The output bearing of a large robot joint needs a housing that fits between a fixed gear ring and a turning output flange. The datum is the gear ring's end face; plus runs toward the output.

- Bearing outer ring: 120 mm across, from +4.5 to +20.5. The gear ring's 119.96 mm spigot presses on its inner end, through a shim.
- At its end faces, the bearing's turning inner parts are below 102 mm across.
- Turning flange: a skirt surrounds the housing from +16 outward, with a bore of 132.5 mm at its narrowest. The flange's floor is at +25.5.
- The casting's bore round all this is 145 mm.
- Twelve M5 cap screws on a 134 mm circle, heads 8.5 mm across and 5 mm high, hold housing and gear ring in the arm. They must stay below +16.
- Four M3 x 16 screws on a 136 mm circle join the housing to the gear ring first.
- Tilting moment up to 350 N m.
- Made for 300 arms a year, two in each.

The room is a thin sleeve: 120 mm of bearing inside, 132.5 mm of turning skirt outside. A 130 mm sleeve leaves 5 mm of wall and at least 1.25 mm of running gap.

A lip 4 mm thick, with a 106 mm bore, stops the ring at its outer end. It ends at +24.5, 1 mm short of the flange's floor. At the datum the housing widens to a 144 mm flange, 10 mm thick. The screw heads stand on it up to +15, 1 mm under the skirt.

Those heads reach in to 125.5 mm across and would foul the sleeve, so twelve 9 mm scallops are cut for them. They thin the wall to 2.5 mm behind the bearing, and 7075-T6 gives the strength margin there.

It is turned from thick tube, with 0.5 mm left on the 120 mm seat, its shoulder and the face at the datum. Drilling and scalloping follow. The seat, its shoulder and the face at the datum are finished last, in one chucking, so that the ring sits square and the scallops cannot pull the finished seat out of round.

The model, in CadQuery:

```python
"""Bearing housing 32. The brief's datum lies at z = 21.5, and its plus runs toward -z."""

import cadquery as cq

EDGE = 0.4  # lead-in chamfer
CLEARANCE = {3: 3.4, 5: 5.5}
CAP_HEAD = {5: (8.5, 4)}  # ISO 4762: head, key
FLANGE_END, FLANGE_SKIRT = 5.5, 2.5  # the seam seal runs on this skirt

m, count = 5, 12
flange_d, mount_pcd = 138, 134
z_seat = 41
sensor_d, sensor_l = 106, 13
hub_t = 10
roller = (80, 120, 16)
lip_t, clamp_t = 4, 10

case_d = flange_d + 6
z_sensor = z_seat - sensor_l
z_shim = z_sensor - hub_t - 1
z_roller = z_shim - roller[2]
z_lip = z_roller - lip_t
z_clamp = FLANGE_END + 1 + m
z_split = z_clamp + clamp_t

# Bore of the gear ring's spigot, which holds the outer ring's inner end. The lip's bore is 2 mm smaller.
roller_shoulder = sensor_d + 2
lip_bore = roller_shoulder - 2
skirt_bore = flange_d - 2 * FLANGE_SKIRT
body_d = skirt_bore - 3


def outer_corner(edge):
    """True for the corners that stand out of the material, not for those at the foot of a shoulder."""
    z, d = edge.Center().z, 2 * edge.radius()
    at_end = min(abs(z - z_lip), abs(z - z_split)) < 0.01
    return at_end or abs(d - case_d) < 0.01 or abs(d - lip_bore) < 0.01


housing = (
    cq.Workplane("XZ")
    .polyline([
        (body_d / 2, z_lip),
        (body_d / 2, z_clamp),
        (case_d / 2, z_clamp),
        (case_d / 2, z_split),
        (roller[1] / 2, z_split),
        (roller[1] / 2, z_roller),
        (lip_bore / 2, z_roller),
        (lip_bore / 2, z_lip),
    ])
    .close()
    .revolve(360, (0, 0, 0), (0, 1, 0))
    .edges("%CIRCLE")
    .filter(outer_corner)
    .chamfer(EDGE)
)

mount_holes = (
    cq.Workplane("XY", origin=(0, 0, z_clamp))
    .polarArray(mount_pcd / 2, 0, 360, count)
    .circle(CLEARANCE[m] / 2)
    .extrude(clamp_t)
)

clamp_holes = (
    cq.Workplane("XY", origin=(0, 0, z_clamp))
    .polarArray((case_d - 8) / 2, 180 / count, 360, 4)
    .circle(CLEARANCE[3] / 2)
    .extrude(clamp_t)
)

# Room for the heads of the mounting screws
scallops = (
    cq.Workplane("XY", origin=(0, 0, z_lip))
    .polarArray(mount_pcd / 2, 0, 360, count)
    .circle((CAP_HEAD[m][0] + 0.5) / 2)
    .extrude(z_clamp - z_lip)
)

result = housing.cut(mount_holes).cut(clamp_holes).cut(scallops)
```
